A linear carriage needs soft end stops, two at each end of its travel. Each one is pushed by hand into a blind hole, 5 mm across and 7.5 deep, in an aluminium wall, and must stay there without glue.

The carriage arrives square to the wall with a flat steel plate, and should first touch 10 mm before it. Screw heads stand 3 mm proud of that plate. The nearest has its edge 4.75 mm from the hole's centre line, and the stop must not touch it. The drive's servo is rated 1.27 N·m and turns a screw of 10 mm lead, so it can lean on a pair of stops with about 720 N at creep speed; limit switches deal with anything faster. Expect some grease. We use 1,600 a year.

Grease rules out natural rubber, so this is NBR, pressed in a mould that parts at the shoulder.

The head is 10 mm long, which sets the first contact, and 8 mm across. That leaves 0.75 mm to the nearest screw head before the rubber is squeezed. Half of 720 N on 50 mm² is 7.2 MPa. That would squeeze NBR of 70 Shore A, with a modulus near 6 MPa, to about half its length and swell it by over 1.5 mm all round, so with the holes where they are the stop would touch the screw head. The walls' designer is asked to move each hole 3 mm sideways, away from that screw head, and 2 mm up, before any stop is fitted. That leaves 4 mm to the screw head for a swell of about 1.7 mm, or about 2.5 mm at the middle if the ends grip and the rubber bulges like a barrel. Without the 2 mm up, such a bulge would rub on the rail's floor, 2 mm under the stop, and the rubber would swell past the steel plate's lower edge, which could cut it. The stop itself needs no change for the move. The screw heads reach the wall only after 7 mm of squeeze; how far the rubber gives and bulges at this load is to be tested. The rim is rounded by 1 mm.

The stem is 5.6 mm across and 5 long, so the 5 mm hole squeezes it by 0.6. A barb 2 mm below the shoulder grows to 6 mm and grips harder when pulled. A chamfered tip starts it in the hole, which is 2.5 mm deeper than the stem.

CAD program (build123d, mm):

```python
"""Buffer. Its shoulder is z = 0, the barbed stem below."""

from build123d import *

LEAD_IN = 0.5  # chamfer at the stem's tip
BUFFER_D, BUFFER_L, BUFFER_STEM_D, BUFFER_STEM_L = 8, 10, 5.6, 5  # head, then stem
BUFFER_BARB_D, BUFFER_BARB_L = 6, 2
LOW = (Align.CENTER, Align.CENTER, Align.MIN)
HIGH = (Align.CENTER, Align.CENTER, Align.MAX)

with BuildPart() as buffer:
    Cylinder(BUFFER_D / 2, BUFFER_L, align=LOW)
    fillet(buffer.edges().sort_by(Axis.Z)[-1], 1)
    Cylinder(BUFFER_STEM_D / 2, BUFFER_STEM_L, align=HIGH)
    chamfer(buffer.edges().sort_by(Axis.Z)[0], LEAD_IN)
    with Locations((0, 0, -BUFFER_BARB_L)):
        Cone(BUFFER_STEM_D / 2 - 0.1, BUFFER_BARB_D / 2, BUFFER_BARB_L, align=HIGH)

result = buffer.part
```
